A heated platen stands on a hollow stem in the floor of a vacuum chamber. On the air side, under the floor, we need a plate that closes the floor's 36 mm bore below the stem, steadies the heater's ends and holds two temperature probes.

Measured from the stem's axis, on the floor's underside:
- four M5 screws on a 49 mm circle, at 45° to the axes, go up through plate and floor into the stem, and hold it against a lift of 360 N;
- two heater ends, 5.9 mm thick, at y = ±6.5 mm. Their terminals, equally thick, are already on when the plate is fitted;
- two spring-loaded probes at x = ±7.5 mm, with M6 threads 5 mm long.

A pump flange, 130 mm across, is centred at x = 80, y = 60 mm, and begins 3.9 mm below the floor. The floor runs at 120 °C. Twenty plates a year will do.

The screws sit at 24.5 mm radius, beyond the 18 mm edge of the bore, so their heads press the plate straight onto the floor and hardly bend it. Thickness then depends on the probes: 4 mm gives an M6 thread four turns, enough for a probe's spring.

The disc is 64 mm across. The pump flange comes to 100 - 65 = 35 mm from the axis, so 3 mm stays free, and there is still a 14 mm wide ring of contact around the bore.

The heater holes are 6.4 mm. The terminals slip through them, and the ends are steadied with 0.25 mm of play all round, free to slide as the heater grows.

I chose 304 because its threads stand repeated changes of probe better than aluminium's. Outline and screw holes are laser-cut. The four inner holes, only 3.7 mm apart, are drilled afterwards, and two of them tapped.

The model, in CadQuery:

```python
"""Probe clamp. Closes the stem, steadies the element's ends, and takes the two sprung probes.

The origin is the middle of the plate's lower face, with z up; the floor's underside lies at z = 4.
"""

import cadquery as cq

CLEAR = {3: 3.4, 4: 4.5, 5: 5.5, 6: 6.6, 8: 9, 10: 11, 12: 13.5}
STEM_SCREWS_D = 49
ELEMENT_D = 5.9
ELEMENT_ENDS = [(0, -6.5), (0, 6.5)]
PLATEN_WELLS = [(-7.5, 0), (7.5, 0)]
PROBE_CLAMP = (64, 4)

clamp = (
    cq.Workplane("XY")
    .circle(PROBE_CLAMP[0] / 2)
    .extrude(PROBE_CLAMP[1])
)

stem_screws = (
    cq.Workplane("XY")
    .polarArray(STEM_SCREWS_D / 2, 45, 360, 4)
    .circle(CLEAR[5] / 2)
    .extrude(PROBE_CLAMP[1])
)
element_ends = (
    cq.Workplane("XY")
    .pushPoints(ELEMENT_ENDS)
    .circle((ELEMENT_D + 0.5) / 2)
    .extrude(PROBE_CLAMP[1])
)
platen_wells = (
    cq.Workplane("XY")
    .pushPoints(PLATEN_WELLS)
    .circle(6 / 2)
    .extrude(PROBE_CLAMP[1])
)

result = clamp.cut(stem_screws).cut(element_ends).cut(platen_wells)
```
